Pod and booms of a drone are bolted under its wing, and at each front bolt a fitting must take the load to the main spar. The spar is a 40 mm carbon tube. Taking x forward from its axis and z from the chord plane, the tube's centre is at z 10.5. A vertical M6 bolt stands at x 36; what it holds bears at z -18, below the skin, and the bolt goes in from above. Inside, the skins lie at z 35 and z -14.7; the lower one is open from x 6 to 46. Two ribs stand 16 mm apart on either side, with a 3 mm pin through both at (26, -5). The bolt pulls or pushes with up to 800 N. We need 240 a year, working against carbon outdoors.

800 N at 36 mm from the spar's axis twists the fitting with 29 N m. Bonded round the tube over the 15 mm between the bore's chamfers, it has about 1,900 mm² of glue. The twist puts some 0.8 MPa on it and the 800 N itself another 0.4, about 1.2 MPa where they add, so no hole in the spar is needed.

It is milled from 6061-T6 as one outline, 16 thick to fill the space between the ribs, then drilled for bolt and pin. Anodising and a 0.15 mm glue line keep the metal off the carbon.

The ring round the bore is thin, 2.4 mm at its thinnest. Ahead of it stands a solid column from z -18 to 33 with a 6.2 mm hole. The screw head bears on its top and the neighbour on its foot, so tightening never squeezes the skins. Only that foot goes through the lower skin. A 3.1 mm hole for the pin sets the fitting's angle while the glue cures.

CAD program (OpenSCAD, mm):

```openscad
// Front hardpoint, drawn from the side: y is the height from the chord plane, and the thickness runs along z from 0.

$fn = 128;
eps = 0.01;

BOND = 0.15;  // epoxy line between the spar and the bore
LEAD_IN = 0.5;
PIN_HOLE = 3.1;
BOLT_X = 36;
BOLT_HOLE = 6.2;
MAIN_SPAR = [0, 10.5, 40];  // x, y, diameter
HARDPOINT_T = 16;
SEAT_Z = -18;
HEAD_Z = 33;
HARDPOINT_PIN = [26, -5];

function xy(c) = [c[0], c[1]];
function unit(v) = v / norm(v);

// Points of the arc that rounds corner c between its neighbours
function corner_arc(before, c, after) =
    let (
        u = unit(xy(before) - xy(c)),
        v = unit(xy(after) - xy(c)),
        half = acos(u * v) / 2,
        centre = xy(c) + unit(u + v) * c[2] / sin(half),
        start = xy(c) + u * c[2] / tan(half) - centre,
        a = atan2(start[1], start[0]),
        sweep = sign(v[0] * u[1] - v[1] * u[0]) * (180 - 2 * half),
        steps = ceil($fn * abs(sweep) / 360)
    )
    [for (i = [0 : steps])
        centre + c[2] * [cos(a + sweep * i / steps), sin(a + sweep * i / steps)]];

// A polygon through [x, y, radius]
module rounded(corners) {
    n = len(corners);
    polygon([
        for (i = [0 : n - 1])
            each corner_arc(corners[(i + n - 1) % n], corners[i], corners[(i + 1) % n])
    ]);
}

module spar_bore(r) {
    translate([0, 0, -eps])
        cylinder(r = r, h = HARDPOINT_T + 2 * eps);
    translate([0, 0, -eps])
        cylinder(r1 = r + LEAD_IN + eps, r2 = r, h = LEAD_IN + eps);
    translate([0, 0, HARDPOINT_T - LEAD_IN])
        cylinder(r1 = r, r2 = r + LEAD_IN + eps, h = LEAD_IN + eps);
}

module hardpoint(spar, corners) {
    difference() {
        linear_extrude(HARDPOINT_T)
            rounded(corners);
        translate([spar[0], spar[1], 0])
            spar_bore(spar[2] / 2 + BOND);
        translate([BOLT_X, SEAT_Z - eps, HARDPOINT_T / 2])
            rotate([-90, 0, 0])
                cylinder(d = BOLT_HOLE, h = 60);
        translate([HARDPOINT_PIN[0], HARDPOINT_PIN[1], -eps])
            cylinder(d = PIN_HOLE, h = HARDPOINT_T + 2 * eps);
    }
}

x = BOLT_X;
top = HEAD_Z;

hardpoint(MAIN_SPAR, [
    [x + 8, SEAT_Z, 1],
    [x + 8, top, 1],
    [-23, top, 20],
    [-23, -12.5, 19],
    [4, -12.5, 10],
    [x - 10, SEAT_Z, 10]
]);
```
